- Hangs one wheel's gearmotor under the flat mounting plate of a small car. Four per car, 20 a year.
- Datum: the output shaft's axis in the gearbox's front face; up and outboard are positive.
- Gearbox: 37 mm across, 29 long, its centre 7 above the shaft. Six M3 threads on a 31 mm circle about that centre, two of them level with it. A 12 mm boss round the shaft stands 6 proud.
- Mounting plate: its underside is 31 above the shaft. M3 countersunk screws come down through it at 15 to each side, 8.5 and 22 inboard of the face. There is no room for a spanner above the motor.
- A coupling turns on the shaft from 7 outboard.
- The wheel's centre is 32.5 outboard. It pushes up with 40 N at worst and drives with up to 0.32 N m.

The motor needs a vertical face and the plate a horizontal one, so one fold in a laser-cut strip does the job. It is 5052 aluminium, which folds without cracking at a 2 mm inside radius.

The wheel's push bends the fold by 40 N x 32.5 mm, or 1,300 N mm. A strip 40 wide and 2 thick has a section modulus of 26.7 mm³, so the stress is about 49 MPa against a yield near 190.

A 12.3 mm hole fits over the gearbox's boss and centres the motor. Four of the six threads are used, the lower ones, which leaves the strip whole near the fold. The lower end is rounded to follow the gearbox.

The flange runs 28 mm inboard over the motor and holds four clinch nuts in 4.2 mm holes. The screws can then be driven from above with nothing held below.

The model, in CadQuery:

```python
"""Motor bracket."""

from math import cos, radians, sin
import cadquery as cq

m3_clear = 3.4
clinch_hole = 4.2
wheel_d = 80
axle_z = wheel_d / 2
shaft_drop = 7
motor_pcd = 31
motor_holes = [(motor_pcd / 2 * cos(radians(a)), shaft_drop + motor_pcd / 2 * sin(radians(a))) for a in range(180, 540, 60)]
motor_screws = motor_holes[:4]
chassis_z = 71
bracket_w, bracket_t, bracket_r, bracket_flange, boss_hole = 40, 2, 2, 28, 12.3
bracket_top = chassis_z - axle_z
bracket_holes = [(x, z) for x in (-15, 15) for z in (-8.5, -22)]

under = bracket_top - bracket_t
section = [
    (shaft_drop, 0),
    (under, 0),
    (under, -bracket_flange),
    (bracket_top, -bracket_flange),
    (bracket_top, bracket_t),
    (shaft_drop, bracket_t),
]
bracket = (
    cq.Workplane("YZ")
    .polyline(section)
    .close()
    .extrude(bracket_w / 2, both=True)
    .edges(cq.selectors.NearestToPointSelector((0, under, 0)))
    .fillet(bracket_r)
    .edges(cq.selectors.NearestToPointSelector((0, bracket_top, bracket_t)))
    .fillet(bracket_r + bracket_t)
)

round_end = (
    cq.Workplane("XY")
    .moveTo(-bracket_w / 2, shaft_drop)
    .threePointArc((0, shaft_drop - bracket_w / 2), (bracket_w / 2, shaft_drop))
    .close()
    .extrude(bracket_t)
)
boss = cq.Workplane("XY").circle(boss_hole / 2).extrude(bracket_t)
screws = cq.Workplane("XY").pushPoints(motor_screws).circle(m3_clear / 2).extrude(bracket_t)
clinches = (
    cq.Workplane("XZ", origin=(0, bracket_top, 0))
    .pushPoints(bracket_holes)
    .circle(clinch_hole / 2)
    .extrude(bracket_t)
)

result = bracket.union(round_end).cut(boss).cut(screws).cut(clinches)
```
